- Turns the encoder that tells a driverless truck its steering angle.
- Meshes with a steel ring gear: 117 teeth, module 3, 20 degree pressure angle, 30 mm high. The axes are 205.5 mm apart.
- Sits on a 9.98 mm steel shaft. The seat is 20 mm long, from an 18 mm collar down to the shaft's end, and lies wholly within the ring gear's height.
- The shaft has a 3 x 3 x 16 key and an M4 thread in its end.
- Load: only the encoder's friction. Speed up to 88 rpm, both ways.
- Lost motion at the ring gear: under 0.1 degree.
- Drive bay open to dust from the floor, with no regular greasing of this mesh. One per truck, 120 a year.

The axis distance settles the teeth: 2 x 205.5 / 3 = 137 in all, less 117, leaves 20.

With almost no torque to carry, the tooth needs low friction more than strength. Acetal runs dry against steel. It is turned from rod and hobbed, which suits 120 pieces without a mould.

The teeth are thinned for 0.2 mm of backlash in the pair. At the ring gear's 175.5 mm pitch radius that is 0.065 degree, inside the limit.

A slipping pinion would report a false angle, so the bore is reamed to 10 and broached for the 3 mm key, with the keyway's floor 6.4 from the centre. The pinion is 20 high and fills the seat. A washer on the end thread can then shut it in against the collar.

The model, in CadQuery:

```python
"""Encoder pinion. Keyed, and shut in between the shaft's collar and an end washer."""

import math
import cadquery as cq

SIDES = (-1, 1)  # the two flanks of a tooth
MODULE = 3
PINION_TEETH = 20
BACKLASH = 0.2
ENCODER_SHAFT_D = 10
ENCODER_PINION_H = 20
ENCODER_KEY = (3, 16)
ENCODER_KEYWAY_TO = ENCODER_SHAFT_D / 2 + 1.4


def gear_outline(teeth):
    """Involute teeth of 20 degrees as a closed outline, with a tooth on +x."""
    pitch, angle = MODULE * teeth / 2, math.radians(20)
    base, tip, root = pitch * math.cos(angle), pitch + MODULE, pitch - 1.25 * MODULE
    involute = lambda r: math.tan(a := math.acos(min(1, base / r))) - a
    half = lambda r: (math.pi * MODULE - BACKLASH) / (4 * pitch) + involute(pitch) - involute(r)
    point = lambda r, a: (r * math.cos(a), r * math.sin(a))
    radii = [max(base, root) + (tip - max(base, root)) * k / 4 for k in range(5)]
    wire = cq.Workplane("XY").moveTo(*point(root, -half(root)))
    for middle in (2 * math.pi * k / teeth for k in range(teeth)):
        rising, falling = ([point(r, middle + s * half(r)) for r in radii] for s in SIDES)
        heel = point(root, middle + half(root))
        if base > root:
            wire = wire.lineTo(*rising[0])
        wire = (
            wire.spline(rising[1:], includeCurrent=True)
            .threePointArc(point(tip, middle), falling[-1])
            .spline(falling[-2::-1], includeCurrent=True)
        )
        if base > root:
            wire = wire.lineTo(*heel)
        wire = wire.threePointArc(
            point(root, middle + math.pi / teeth),
            point(root, middle + 2 * math.pi / teeth - half(root)),
        )
    return wire.close()


bore = cq.Workplane("XY").circle(ENCODER_SHAFT_D / 2).extrude(ENCODER_PINION_H)
keyway = cq.Workplane("XY").box(
    ENCODER_KEYWAY_TO, ENCODER_KEY[0], ENCODER_PINION_H, centered=(False, True, False)
)

result = gear_outline(PINION_TEETH).extrude(ENCODER_PINION_H).cut(bore).cut(keyway)
```
